The motor and encoder leads of a robot's last axis enter the wrist through a hollow steel trunnion, which turns ±135° with the wrist, all day. Bare steel edges would wear through them. Please design the piece that protects the leads.

From the trunnion's outer face inward: the bore is 36 mm and 25 mm long; after it comes the wrist's cast wall, whose hole is 44 mm across and ends 30 mm from the face. The outer face is 66 mm across and holds four M3 screw heads, sunk flush on a 52 mm circle. The leads make a bundle of about 5 mm. They lie in a loose coil against this face, winding and unwinding, with the nearest turn 2.5 mm from it. The trunnion's screws are tightened before your piece goes in. No grease can be relied on here. 800 pieces a year.

The leads rub in two places, in the bore and on the outer face, so one flanged bush covers both. Acetal slides well dry and is soft to the insulation. It is turned from tube.

The tube part is 36.1 mm outside, a light press in the 36 mm bore that needs no other fixing. Its own bore is 30 mm, which leaves a 5 mm bundle free to turn and a wall of 3 mm. It reaches 31 mm in, past the trunnion's end and 1 mm beyond the cast wall, so the leads touch no metal edge.

The flange is 62 mm across and 1.5 mm thick. It covers the screw heads and gives the coil a smooth floor, with 1 mm left to the nearest turn. The outer mouth is rounded at 4 mm, where the leads bend most, and the inner one at 2 mm. A 6 mm round at the outer mouth is too large: it leaves only 0.6 mm of acetal where the tube meets the flange, right over the trunnion's steel edge, and the flange can fold there as the liner is pressed in. The 4 mm round leaves 1.3 mm. To reach the trunnion's screws later, the liner has to be pulled out.

The model, in CadQuery:

```python
"""Trunnion liner."""

import cadquery as cq

TRUNNION_BORE = 36
LINER_L, LINER_BORE, LINER_FLANGE, LINER_GRIP = 31, 30, (62, 1.5), 0.1  # the J6 leads glide on its flange and turn in its bore


def cable_bush(d, bore, length, flange, mouth):
    """The half section of a flanged tube whose bore is rounded off at both ends; the flange lies below z = 0."""
    flange_d, flange_t = flange
    return (
        cq.Workplane("XZ")
        .moveTo(flange_d / 2, 0)
        .lineTo(d / 2, 0)
        .lineTo(d / 2, length - 0.3)
        .lineTo(d / 2 - 0.3, length)
        .lineTo(bore / 2 + 2, length)
        .tangentArcPoint((bore / 2, length - 2), relative=False)
        .lineTo(bore / 2, mouth - flange_t)
        .tangentArcPoint((bore / 2 + mouth, -flange_t), relative=False)
        .lineTo(flange_d / 2 - 1, -flange_t)
        .tangentArcPoint((flange_d / 2, 1 - flange_t), relative=False)
        .close()
    )


TRUNNION_LINER = cable_bush(TRUNNION_BORE + LINER_GRIP, LINER_BORE, LINER_L, LINER_FLANGE, 4)  # a larger mouth thins the flange's root

result = TRUNNION_LINER.revolve(360, (0, 0, 0), (0, 1, 0))
```
